The robot's camera head tilts on a 30 mm square post. We need the upright that joins the head's floor tray to the pivot, one on each side of the post, the same part for both.

From the pivot axis, x forward and z up: the tray's top is at z -23, and its M4 × 10 screws come up through 2 mm of sheet at x -24 and 2. The pivot turns in a flanged bush, 10 mm outside and 7.5 mm long. On one side the tilt motor bolts against the outer face with four M4 screws at x 13 and -35, z ±15; their heads must not touch the post, 1.2 mm away. The camera's underside is at z 26 and its pedestal begins at x 31. The motor gives 6 N m at peak, and the head weighs 2.5 kg. Dry inside the hood; 50 a year.

With only 1.2 mm between upright and post, the motor's screws have to lie flush. So this is a flat plate with countersunk holes, laser-cut from 6061-T6, with the pivot hole reamed for its bush.

It is 8 mm thick for two reasons. The tray screws enter the bottom edge, where an M4 thread leaves 2 mm of metal on each side. The 7.5 mm bush also lies wholly within the plate, apart from its flange.

The plate runs from x -44 to 22, which leaves 9 mm beyond the motor screws and clears the pedestal. It stops at z 23, 3 mm under the camera. The two edge threads are 10 mm deep and the screws use 8 of that. The side without a motor simply leaves its four holes empty, which is cheaper than a second part at this volume. Tumbling blunts the edges.

CAD program (CadQuery, mm):

```python
"""Tilt cheek, drawn lying flat: the pivot axis is z, x points forward and y is the brief's z. The countersunk face is at z = 8."""

import cadquery as cq

COVER_T = 2
HEAD_FLOOR = -25
CHEEK_T = 8
CHEEK_SCREWS = (-24, 2)
TILT_MOTOR_HOLES = [(x, z) for x in (13, -35) for z in (-15, 15)]
PITCH = {3: 0.5, 4: 0.7, 5: 0.8, 6: 1, 8: 1.25, 10: 1.5, 12: 1.75, 16: 2}
CLEAR = {3: 3.4, 4: 4.5, 5: 5.5, 6: 6.6, 8: 9}


def tapped(size, depth):
    """Blind threads, drilled three pitches deeper."""
    d = size - PITCH[size]
    drilled = depth + 3 * PITCH[size]
    return (
        cq.Workplane("XY")
        .polyline([
            (0, 0),
            (size / 2, 0),
            (size / 2, depth),
            (d / 2, depth),
            (d / 2, drilled),
            (0, drilled + 0.3 * d),
        ])
        .close()
        .revolve(360, (0, 0), (0, 1))
    )


floor = HEAD_FLOOR + COVER_T
cheek = (
    cq.Workplane("XY")
    .polyline([(-44, floor), (22, floor), (22, 23), (-44, 23)])
    .close()
    .extrude(CHEEK_T)
    .edges("|Z and >Y")
    .fillet(5)
    .faces(">Z")
    .workplane(origin=(0, 0, 0))
    .hole(10)
    # Seats for ISO 10642 heads.
    .pushPoints(TILT_MOTOR_HOLES)
    .cskHole(CLEAR[4], 2 * 1.12 * 4, 90)
)
for x in CHEEK_SCREWS:
    cheek = cheek.cut(tapped(4, 10).translate((x, floor, CHEEK_T / 2)))

result = cheek
```
